Two drawn steel cups are butt-welded into a refrigerant tank. The weld is laid from outside, and nobody can reach its inner side. A part is needed inside the joint that lines up the cups and supports the molten root of the weld.

- **Cups:** P355 steel, 213.68 mm inside, 2.66 mm wall. Their edges stand 0.3 mm apart.
- **Alignment:** the step between the two walls may be 0.2 mm at most.
- **Weld:** 12 mm wide at the surface, centred on the joint, through the full wall.
- **Fitting:** it goes into the upper cup first and must stay there while the lower one is pushed on.
- **Service:** it stays in the tank for good, in R134a and oil. Pressure acts on all its sides alike.
- **Yearly need:** 2,000.

The ring becomes part of the weld, so it is made of the same P355 as the cups; another steel would mix into the root.

Its outside diameter is 213.48 mm, 0.1 mm smaller all round than the cups. Each cup can shift by no more than that, so the walls are at most 0.2 mm out of line.

It is 20 mm wide and reaches about 10 mm into each cup. The weld is 12 mm wide, so 4 mm of ring remains beyond it on both sides to guide the cups. The wall is 1.9 mm.

Pressure does not load it, so a plain strip will do: laser-cut to length and rolled until its ends meet at a 0.2 mm seam. Turning it from thick tube would waste most of the metal. A few tack welds hold it in the upper cup while the lower one is pushed on.

The part in CadQuery (millimetres):

```python
"""Backing ring."""

import cadquery as cq

FLOOR_T = 1.9
SEAM = 0.2
TANK_R = 109.5
TANK_WALL = 2.66
BACKING_R, BACKING_W = TANK_R - TANK_WALL - 0.1, 20  # the girth seam is a butt weld through the whole wall, on a split ring that lines up the halves

ring = (
    cq.Workplane("XY")
    .circle(BACKING_R)
    .circle(BACKING_R - FLOOR_T)
    .extrude(BACKING_W)
    .cut(cq.Workplane("XY").box(SEAM, BACKING_R, BACKING_W, centered=(True, False, False)))
)

result = ring
```
